The motor's shaft drives a strain wave reducer through this hub, which also holds the wave generator together along the axis. z counts from the reducer's mounting face, with the motor on the negative side.

- Shaft: 19 mm, up to z = 17; 6 mm key, keyway 22.2 across.
- Shaft end plate on the hub's inner end: three M3 on 25, 6 of full thread. Plate and screws need 6 mm; other screw heads start at z = 24.5.
- Motor plate recess: floor at z = -6.
- Coupling slider: face at z = 13.47, bore 30.6; two lugs on Y, 7.96 wide and 6 long on a 44 circle, 3 high, sliding 0.3 either way.
- Cam: held at z = 3 by a 30 x 42 x 1 washer and a circlip for a 30 shaft.
- 4.9 N m often, 8 N m rarely; 4,000 rpm.
- 3,000 a year.

The hub has no bearing of its own, so its bore must run true with its outside. Both are turned in one chucking from quenched and tempered 42CrMo4 bar: 19 H7 inside, 30 outside.

It is 22.2 long, from z = -4.85 to 17.35. That keeps it off the recess floor, covers the shaft's end and leaves 7.15 for the end plate and its screws.

A 50 mm flange carries the drive slots. They are milled right through and open at the rim, so the cutter runs out freely and the lugs can slide. The circlip groove runs from z = 0.37 to 1.97. With a 1.5 circlip and the 1 mm washer, that leaves up to 0.13 of play between washer and cam.

The keyway is broached the whole length; 1.25 of steel remains between its corners and the circlip groove. The M3 holes start opposite the keyway, which puts the other two 60° from it, clear of both keyway and slots.

The part in build123d (millimetres):

```python
"""Input hub. Keyway on +X, drive slots on Y."""

import math
from build123d import *

EDGE = 0.5
LEAD_IN = 0.3
PITCH = {3: 0.5, 4: 0.7, 6: 1.0, 8: 1.25, 10: 1.5}
HUB_D, HUB_Z, HUB_L = 30, -4.85, 22.2
HUB_BORE, KEY_W, KEY_ACROSS = 19, 6, 22.2
HUB_PCD, HUB_COUNT, HUB_THREAD, HUB_TAP_DEPTH, HUB_DRILL_DEPTH = 25, 3, 3, 7, 8  # for the shaft's end plate: 6 of full thread, then the tap's lead
HUB_END_Z = HUB_Z + HUB_L
HUB_FLANGE_D, HUB_FLANGE_Z = 50, 13.5
CAM_RECESS_Z = 3
FLOAT, END_PLAY = 0.3, 0.03  # the coupling's radial travel, and the play at each of its faces
LUG_W = 8
LUG_L = 6
LUG_PCD = 44
SLOT_R = 1.6
SLOT_ROOT = (LUG_PCD - LUG_L) / 2 - FLOAT - SLOT_R  # radius at which the hub's slots begin
THRUST_T = 1
CLIP_GROOVE_D = 28.6
CLIP_GROOVE_W = 1.6
THRUST_Z = CAM_RECESS_Z - END_PLAY - THRUST_T


def half_section(corners):
    """Half the section of a turned piece, from corners (diameter, z). A third size breaks the corner: a chamfer, or a radius if negative."""
    with BuildSketch(Plane.XZ) as section:
        Polygon(*[(d / 2, z) for d, z, *_ in corners], align=None)
        for d, z, size in sorted((corner for corner in corners if len(corner) == 3), key=lambda corner: corner[2]):
            corner = section.vertices().sort_by_distance((d / 2, z, 0))[0]
            chamfer(corner, size) if size > 0 else fillet(corner, -size)
    return section.sketch


def blind_thread(size, tap_depth, drill_depth):
    """A tapped hole from z = 0 down, with the drill's point."""
    core = size - PITCH[size]
    point = core / 2 / math.tan(math.radians(70))
    with BuildPart() as hole:
        revolve(half_section([(0, 0), (size, 0), (size, -tap_depth), (core, -tap_depth), (core, -drill_depth), (0, -drill_depth - point)]), Axis.Z)
    return hole.part


groove = THRUST_Z - CLIP_GROOVE_W
with BuildPart() as hub:
    revolve(half_section([
        (HUB_BORE, HUB_Z, EDGE), (HUB_D, HUB_Z, EDGE), (HUB_D, groove), (CLIP_GROOVE_D, groove), (CLIP_GROOVE_D, THRUST_Z), (HUB_D, THRUST_Z),
        (HUB_D, HUB_FLANGE_Z), (HUB_FLANGE_D, HUB_FLANGE_Z, LEAD_IN), (HUB_FLANGE_D, HUB_END_Z, EDGE), (HUB_BORE, HUB_END_Z, LEAD_IN)]), Axis.Z)
    with BuildSketch(Plane.XY.offset(HUB_FLANGE_Z + LEAD_IN)) as slots:
        with PolarLocations(SLOT_ROOT + LUG_L, 2, 90):
            RectangleRounded(2 * LUG_L, LUG_W, SLOT_R)
    extrude(amount=HUB_END_Z - HUB_FLANGE_Z, mode=Mode.SUBTRACT)
    extrude(slots.sketch, amount=-LEAD_IN, taper=-45, mode=Mode.SUBTRACT)
    with BuildSketch(Plane.XY.offset(HUB_Z)):
        Rectangle(KEY_ACROSS - HUB_BORE / 2, KEY_W, align=(Align.MIN, Align.CENTER))
    extrude(amount=HUB_L, mode=Mode.SUBTRACT)
    with Locations((0, 0, HUB_END_Z)), PolarLocations(HUB_PCD / 2, HUB_COUNT, 180):
        add(blind_thread(HUB_THREAD, HUB_TAP_DEPTH, HUB_DRILL_DEPTH), mode=Mode.SUBTRACT)

result = hub.part
```
